Design the large gear that turns the swing reducer of a robot. It is screwed to the end of the reducer's hollow input sleeve, which is 150 mm outside and has six M8 threads on a 128 mm circle. Call the sleeve's end face z = 0, with z away from the reducer.

A fixed cable pipe, 100 mm across, passes through the middle. The motor's pinion has 28 teeth of module 2.5 and a 20° pressure angle. It runs 170 mm from the axis, with its teeth from z = −3 to 28. The motor gives 22 N m, and 76 at peak in both directions; this gear turns at up to 810 rpm in grease. The room runs from the reducer's face at z = −6 to z = 32, and ends at a radius of 146 mm.

We cannot grind teeth. One per robot, 1,500 robots a year.

The centre distance fixes the tooth count: 2 × 170 / 2.5 − 28 = 108. That makes the gear 275 mm across the tips, 8.5 mm inside the room.

At peak the tooth force is 76 / 0.035 = 2,170 N. Over 29 mm of face and module 2.5 that is 30 MPa before the form factor, which is low. Wear under constant reversing matters more, so the gear is 42CrMo4, quenched and tempered, turned, hobbed and then gas-nitrided. Only the bore is ground after nitriding; the teeth stay as hobbed, with 0.05 mm taken off each for backlash.

That backlash rules out case-hardening. With as much off the pinion's teeth, the mesh has 0.1 mm of play. Case-hardening can swell a gear of this size by 0.1%, or 0.135 mm on the pitch radius, and that would close the mesh by 2 × 0.135 × tan 20° = 0.1 mm: the gears could bind. Nitriding moves the teeth by hundredths at most, and even 0.03 mm takes only 0.02 mm of the play. The flanks see about 550 MPa at peak, which nitrided teeth bear easily.

A lip 3 mm deep, bored 150.05 mm, slips over the sleeve and centres the gear. The web inside it is bored 108 mm and clears the fixed pipe by 4 mm. The M8 heads are sunk 10 mm, so nothing stands above the gear's face at z = 26.

The model, in CadQuery:

```python
"""Centre gear, of 42CrMo4, quenched and tempered; gas-nitrided after hobbing. A tooth lies on +x."""

import math
import cadquery as cq

LEAD_IN = 0.8  # chamfer at bores, spigots and shaft ends
SLIP = 0.05  # play of spigots in their bores
CLEARANCE = 9  # ISO 273, medium, for M8
HEAD_D = 13  # ISO 4762, M8


def polar(radius, angle):
    return radius * math.cos(math.radians(angle)), radius * math.sin(math.radians(angle))


INPUT_D = 150  # of the J1 reducer
J1_MODULE = 2.5
CENTRE_GEAR_TEETH = 108

PRESSURE_ANGLE = 20
BACKLASH = 0.05


def flank(module, teeth, backlash=BACKLASH):
    """Radius and half angle (degrees) of an involute tooth, from root to tip."""
    pitch, pressure = module * teeth / 2, math.radians(PRESSURE_ANGLE)
    base, root, tip = pitch * math.cos(pressure), pitch - 1.25 * module, pitch + module

    def half_angle(radius):
        roll = math.acos(min(base / radius, 1))
        return math.degrees((math.pi * module / 2 - backlash) / (2 * pitch) + math.tan(pressure) - pressure - math.tan(roll) + roll)
    radii = [root + (tip - root) * k / 4 for k in range(5)]
    return [(radius, half_angle(radius)) for radius in radii]


start, width = -3, 29
top = start + width
tip_r = J1_MODULE * (CENTRE_GEAR_TEETH + 2) / 2
seat_r = (INPUT_D + SLIP) / 2
bore_r = 108 / 2

profile = [
    (seat_r + LEAD_IN, start),
    (tip_r - LEAD_IN, start),
    (tip_r, start + LEAD_IN),
    (tip_r, top - LEAD_IN),
    (tip_r - LEAD_IN, top),
    (bore_r + LEAD_IN, top),
    (bore_r, top - LEAD_IN),
    (bore_r, LEAD_IN),
    (bore_r + LEAD_IN, 0),
    (seat_r, 0),
    (seat_r, start + LEAD_IN),
]
wheel = cq.Workplane("XZ").polyline(profile).close().revolve(360, (0, 0, 0), (0, 1, 0))

half_pitch = 180 / CENTRE_GEAR_TEETH
side = [polar(radius, angle - half_pitch) for radius, angle in flank(J1_MODULE, CENTRE_GEAR_TEETH)]
other = [(x, -y) for x, y in side]
tip_x, tip_y = side[-1]
gap = (
    cq.Workplane("XY", origin=(0, 0, start - 1))
    .moveTo(*side[0])
    .threePointArc(side[2], side[4])
    .lineTo(tip_x + 1, tip_y * 1.2)
    .lineTo(tip_x + 1, -tip_y * 1.2)
    .lineTo(*other[4])
    .threePointArc(other[2], other[0])
    .close()
    .extrude(width + 2)
    .val()
)
gaps = (
    cq.Workplane("XY")
    .polarArray(0, half_pitch, 360, CENTRE_GEAR_TEETH)
    .eachpoint(lambda place: gap.moved(place))
)
wheel = wheel.cut(gaps)

result = (
    wheel.faces(">Z")
    .workplane(origin=(0, 0, top))
    .polarArray(128 / 2, 0, 360, 6)
    .cboreHole(CLEARANCE, HEAD_D + 2, 10)
)
```
